The stylist wants a slim grey accent along each side of the robot's yellow head, just in front of the seam between its two halves. It carries nothing, but it must lie tight on the curved surface and stay on when the head is wiped.

Origin on the head's tilt axis, in the middle; y forward is negative. The head's half width near that height is 178 mm at y -4, 176 at -30, 168 at -70 and 155 at -104, as a smooth curve. About 5 mm above the axis the side leans inward by some 4 degrees toward the top. Left and right are mirror images.

The seam is at y 0. Stay behind y -95, where the face turns in, and above z -25, as a small vent opens at z -36. One part for both sides would be welcome: 600 a year.

The surface runs 15 mm inward over the strip's length, and bows nearly 4 mm out from a straight line between the strip's ends. A flat strip would have to be sprung onto it and would pull at the glue for ever, so I print it in nylon powder, already curved. It needs no tool, and grey PA12 gives the colour.

The strip is 80 mm long, 12 wide and 1.2 thick, with round ends that leave no corners to catch a cloth. It runs from about y -5 to -86, clear of the seam and of the turn into the face.

Its back follows the head's curve from front to rear, with 0.2 mm for glue. The whole strip is set at the side's lean of about 4 degrees. The head's side is rounded across the width too, and under a straight back the gap would grow to about 0.5 mm at the long edges, which isn't tight and lets a cloth catch. So the strip is also bowed across its width, to a radius of about 65 mm. That hollows its back by 0.3 mm and brings the edges down to about the same 0.2 mm. Because its upper and lower halves are alike, the same part turned over fits the other side.

The model, in FreeCAD:

```python
"""Head strip. It follows the head's side; x points outward. The origin lies 170 outward of the middle of the tilt axis and 5.5 above it, and the strip is drawn upright, before it is set at its lean."""

import math
import FreeCAD as App
import Part
from FreeCAD import Vector

RING = 32  # points round each section of a sculpted cover
BOND = 0.1
HEAD_SEAM_ROW = (178, 101, 85, 2.5, 2)
FACE_Y, VISOR_ROW = 104, (155, 67, 67, 5, 2)
HEAD_FRONT_ROWS = [(-4, *HEAD_SEAM_ROW), (30, 176, 99, 83, 2.55, 2), (70, 168, 88, 76, 3.1, 2), (FACE_Y, *VISOR_ROW)]
STRIP = (12, 1.2)
STRIP_SPAN = (-86, -5)
STRIP_AT = (170, 5.5)
STRIP_HOLLOW = 65  # radius of the head's side across the strip


def outline(wide, up, down, n, m):
    """RING points at even steps round a full oval, from its lowest point: n and m are 2 for an ellipse, more for a squarer one."""
    turns = [math.tau * k / 1440 for k in range(1441)]
    fine = [(wide * math.copysign(abs(math.sin(t)) ** (2 / n), math.sin(t)),
             -(down if math.cos(t) > 0 else up) * math.copysign(abs(math.cos(t)) ** (2 / m), math.cos(t))) for t in turns]
    run = [0]
    for a, b in zip(fine, fine[1:]):
        run.append(run[-1] + math.dist(a, b))
    points, i = [], 0
    for k in range(RING):
        s = run[-1] * k / RING
        while run[i + 1] <= s:
            i += 1
        f = (s - run[i]) / (run[i + 1] - run[i])
        points.append(tuple(a + (b - a) * f for a, b in zip(fine[i], fine[i + 1])))
    return points


def faired(rows, count):
    """Rows at even steps, on curves that pass through the given ones and never overshoot them."""
    steps = [math.hypot(b[0] - a[0], max(abs(v - u) for u, v in zip(a[1:4], b[1:4]))) for a, b in zip(rows, rows[1:])]
    rates = [[(v - u) / h for u, v in zip(a, b)] for a, b, h in zip(rows, rows[1:], steps)]
    slopes = [rates[0], *([2 * p * q / (p + q) if p * q > 0 else 0 for p, q in zip(a, b)] for a, b in zip(rates, rates[1:])), rates[-1]]
    out = []
    for i in range(count):
        s, k = i * sum(steps) / (count - 1), 0
        while k < len(steps) - 1 and s > steps[k]:
            s, k = s - steps[k], k + 1
        t, h = s / steps[k], steps[k]
        out.append([(1 + 2 * t) * (1 - t) ** 2 * a + t * (1 - t) ** 2 * h * p + t * t * (3 - 2 * t) * b + t * t * (t - 1) * h * q
                    for a, b, p, q in zip(rows[k], rows[k + 1], slopes[k], slopes[k + 1])])
    return out


def skin(rows, count=30):
    """A smooth solid through rows (place along -y, half width, up, down, n, m)."""
    sections = []
    for r in faired(rows, count):
        points = [Vector(u, -r[0], v) for u, v in outline(*r[1:])]
        curve = Part.BSplineCurve()
        curve.interpolate(Points=points, PeriodicFlag=True, Parameters=[float(k) for k in range(RING + 1)])
        sections.append(Part.Wire([curve.toShape()]))
    return Part.makeLoft(sections, True, False, False, 8)


def spline(points):
    curve = Part.BSplineCurve()
    curve.interpolate(points)
    return curve.toShape()


(wide, t), (front, rear), (x, z), head = STRIP, STRIP_SPAN, STRIP_AT, skin(HEAD_FRONT_ROWS, count=14)
ys = [front + (rear - front) * k / 6 for k in range(7)]
side = []
for y in ys:
    ray = Part.makeLine(Vector(0, y, z), Vector(300, y, z))
    side.append(Vector(max(v.X for v in head.common(ray).Vertexes) + 2 * BOND - x, y, 0))

inner = side
outer = [p + Vector(t, 0, 0) for p in side]
profile = Part.Face(Part.Wire([
    spline(inner),
    Part.makeLine(inner[-1], outer[-1]),
    spline(outer),
    Part.makeLine(outer[0], inner[0]),
]))

# turned about a line inside the head, which hollows the back across its width
pivot = Vector(side[0].x - STRIP_HOLLOW, front, 0)
axis = side[-1] - side[0]
strip = profile.rotated(pivot, axis, -10).revolve(pivot, axis, 20)

# slot with round ends, seen from the side
r = wide / 2
low, high = front + 0.5, rear - 0.5
slot = Part.Face(Part.Wire([
    Part.makeLine(Vector(-20, low + r, -r), Vector(-20, high - r, -r)),
    Part.Arc(Vector(-20, high - r, -r), Vector(-20, high, 0), Vector(-20, high - r, r)).toShape(),
    Part.makeLine(Vector(-20, high - r, r), Vector(-20, low + r, r)),
    Part.Arc(Vector(-20, low + r, r), Vector(-20, low, 0), Vector(-20, low + r, -r)).toShape(),
]))

result = strip.common(slot.extrude(Vector(40, 0, 0)))
Part.show(result)
```
